- Welding wire is live, and so is the metal coupling at the end of its conduit. This part keeps the coupling off the steel bracket that holds it.
- Bracket: 5 mm sheet with a 22.4 mm hole. From the hole's centre, the nearest edge is 20 mm away.
- Coupling: M16 thread through the hole. Its hexagon bears on one side and its lock nut on the other, both 22 mm across flats. The thread has room for 15 mm between them.
- One part goes in from each side of the bracket; both are the same.
- Load: the nut's clamping force and the tug of a moving conduit.
- Environment: workshop air, metal dust that may bridge gaps, 5 to 40 °C.
- Two per robot, 1,600 a year.

Two things must be insulated, the faces under the hexagon and nut and the edge of the hole, so the bush is a flange with a short spigot.

The flange is 32 mm across. The hexagon measures 25.4 mm over its corners, so 3.3 mm of plastic stands out beyond them, and metal dust can't easily bridge it. It is 4 mm thick. Two flanges and the sheet make 13 mm, within the coupling's 15 mm.

The spigot is 22 mm across and 2.3 mm long. Two of them in the 5 mm sheet leave 0.4 mm between their ends, so the flanges always seat first. The 16.2 mm bore slips over the thread with 2.9 mm of wall around it.

Acetal insulates well, absorbs little moisture and takes the nut's pressure. At 1,600 simple rings a year I turn them from bar and save the mould.

The part in FreeCAD (millimetres):

```python
"""Conduit bush."""

import FreeCAD as App
import Part
from FreeCAD import Vector

GUIDE_T = 5
CONDUIT_BUSH_D, CONDUIT_BUSH_T = 22, 4  # keeps the live wire's coupling off the bracket
CONDUIT_FITTING = (16, 22, 30, 20, 4)


def stepped(bore, start, *steps):
    """Corners of a turned piece: its bore, its lower end, and each diameter with the height where it ends."""
    heights = [start, *(end for _, end in steps)]
    return [(bore / 2, start), *((d / 2, z) for (d, _), pair in zip(steps, zip(heights, heights[1:])) for z in pair), (bore / 2, heights[-1])]


def bevelled(corners, size):
    """Chamfers each outer corner of a turned profile that runs anticlockwise."""
    spots, result = [Vector(x, y, 0) for x, y in corners], []
    for before, here, after in zip(spots[-1:] + spots, spots, spots[1:] + spots):
        outer = here.x > 0 and (here - before).cross(after - here).z > 0
        result += [here + (other - here).normalize() * size for other in (before, after)] if outer else [here]
    return [(p.x, p.y) for p in result]


def revolved(profile):
    """Revolves corners (radius, height) about the Z axis."""
    points = [Vector(r, 0, z) for r, z in profile]
    section = Part.Face(Part.makePolygon(points + points[:1]))
    return section.revolve(Vector(0, 0, 0), Vector(0, 0, 1), 360)


CONDUIT_BUSH = bevelled(stepped(CONDUIT_FITTING[0] + 0.2, 0, (32, CONDUIT_BUSH_T), (CONDUIT_BUSH_D, CONDUIT_BUSH_T + GUIDE_T / 2 - 0.2)), 0.4)

result = revolved(CONDUIT_BUSH)
Part.show(result)
```
